Standing on the floor, a user works this busway switch with a stick that has a 28 mm hook, pulling down on the left for ON and on the right for OFF; the lever turns 26 degrees to each side of level, needs up to 7.4 N·m with at most 100 N, and must survive 200 N. It turns on a 10 mm pin over a 20 mm washer, 2 mm in front of the cover, and passes its torque to two 6 mm spigots, 2.2 mm long, 15 mm above and below the pin. At OFF, 26 degrees clockwise, a 6 mm padlock shackle must pass through it into a fixed slot 50 mm right of the pin, 7 mm below it and 15 mm in front of the cover, whose bracket reaches 25 mm forward; it may extend 140 mm from the pin, and 3,000 are made a year.

Pulling down on either side calls for a two-armed rocker. At 100 N the torque needs 7.4 / 100 = 74 mm of lever, so I put the eyes at 82 mm, and they are 31 mm wide for the 28 mm hook. The whole is 208 mm long, well inside the limit.

It is blanked from 2.5 mm mild steel, folded and zinc-plated. The middle lies flat on its washer. Two 40 degree ramps then lift the arms by 27 mm, which leaves 29 mm behind the eyes for the hook and clears the padlock's bracket.

At 200 N the spigots share 16.4 N·m over 30 mm, or 547 N each: 547 / (6 x 2.2) = 41 MPa on the holes' edges.

The right ramp has a single 9.5 mm hole, 43 mm right of the pin and 15 mm above it when the lever is level, and at OFF it stands before the fixed slot. A second one 15 mm below the pin would be dangerous: it would stand before the same slot with the lever atan(15 / 43) - atan(7 / 50) = 19 - 8 = 11 degrees toward ON, and a padlock there could hold the switch on. Holes at the ramp's foot would never meet the slot and would lock nothing. The hole is punched in the blank, because its edge stays 11 mm from the nearest bend and folding won't distort it. The left ramp has a 5 mm disc pressed 0.6 mm into its front.

The part in OpenSCAD (millimetres):

```openscad
/* Handle, drawn level and lying on its back: x is right, y up, and z points out of the cover along the pin's axis.
   z = 0 is the back of the middle, 2 mm in front of the cover. */

$fn = 96;

PEG_D = 5;
SHEAR = 0.6;
HANDLE_T = 2.5;                             // sheet, and its inside bend radius
HANDLE_W = 45;
HANDLE_L = 208;
HANDLE_END_R = 30;
HANDLE_SEAT = 48;
HANDLE_RISE = 27;
RAMP = 40;
EYE_D = 31;
EYE_AT = 82;
LOCK_D = 9.5;
LOCK_AT = [24, 15];                         // one only: a hole below it could be locked toward ON
PIP_AT = [13, -13];
PIVOT_D = 10;
SCREW_AT = 15;
PLAY = 0.2;
SPIGOT_D = 6;
eps = 0.01;

low = HANDLE_T / 2;
high = HANDLE_T / 2 + HANDLE_RISE;
knee = HANDLE_SEAT / 2 + HANDLE_RISE / tan(RAMP);
bend_r = 1.5 * HANDLE_T;                    // bend radius of the centre line
setback = bend_r * tan(RAMP / 2);           // from a corner to the start of its bend

function reversed(points) = [for (i = [len(points) - 1 : -1 : 0]) points[i]];

function arc(centre, r, from, to, steps = 16) =
    [for (i = [0 : steps]) let (a = from + (to - from) * i / steps)
        centre + r * [cos(a), sin(a)]];

// Right half of the line that runs a distance s above the centre line.
function half_edge(s) = concat(
    arc([HANDLE_SEAT / 2 - setback, low + bend_r], bend_r - s, -90, RAMP - 90),
    arc([knee + setback, high - bend_r], bend_r + s, 90 + RAMP, 90),
    [[HANDLE_L, high + s]]
);

// A line that is symmetric about its second axis.
function both_sides(half) = concat([for (p = reversed(half)) [-p[0], p[1]]], half);

// Section of the bent strip.
module strip() {
    polygon(concat(
        both_sides(half_edge(-HANDLE_T / 2)),
        reversed(both_sides(half_edge(HANDLE_T / 2)))
    ));
}

module outline() {
    difference() {
        hull()
            for (side = [-1, 1])
                translate([side * (HANDLE_L / 2 - HANDLE_END_R), 0])
                    circle(HANDLE_END_R);
        for (side = [-1, 1]) {
            translate([side * EYE_AT, 0])
                circle(d = EYE_D);
            translate([0, side * SCREW_AT])
                circle(d = SPIGOT_D + PLAY);
        }
        circle(d = PIVOT_D + PLAY);
    }
}

// The front face of one of the handle's ramps, from its foot; x rises along it.
module ramp_plane(side) {
    foot = HANDLE_SEAT / 2 - HANDLE_T / 2 * tan(RAMP / 2);
    rotate([0, 0, 90 - 90 * side])
        translate([foot, 0, HANDLE_T])
            rotate([0, -RAMP, 0])
                children();
}

module handle() {
    difference() {
        union() {
            intersection() {
                rotate([90, 0, 0])
                    linear_extrude(HANDLE_W, center = true)
                        strip();
                translate([0, 0, -1])
                    linear_extrude(2 * high + 1)
                        outline();
            }
            // A disc pushed part of the way into the sheet.
            ramp_plane(-1)
                translate([PIP_AT[0], PIP_AT[1], -HANDLE_T - SHEAR])
                    cylinder(d = PEG_D, h = HANDLE_T);
        }
        ramp_plane(-1)
            translate([PIP_AT[0], PIP_AT[1], -SHEAR])
                cylinder(d = PEG_D, h = SHEAR + eps);

        // Lock hole
        ramp_plane(1)
            translate([LOCK_AT[0], LOCK_AT[1], -2 * HANDLE_T])
                cylinder(d = LOCK_D, h = 2 * HANDLE_T + eps);
    }
}

handle();
```
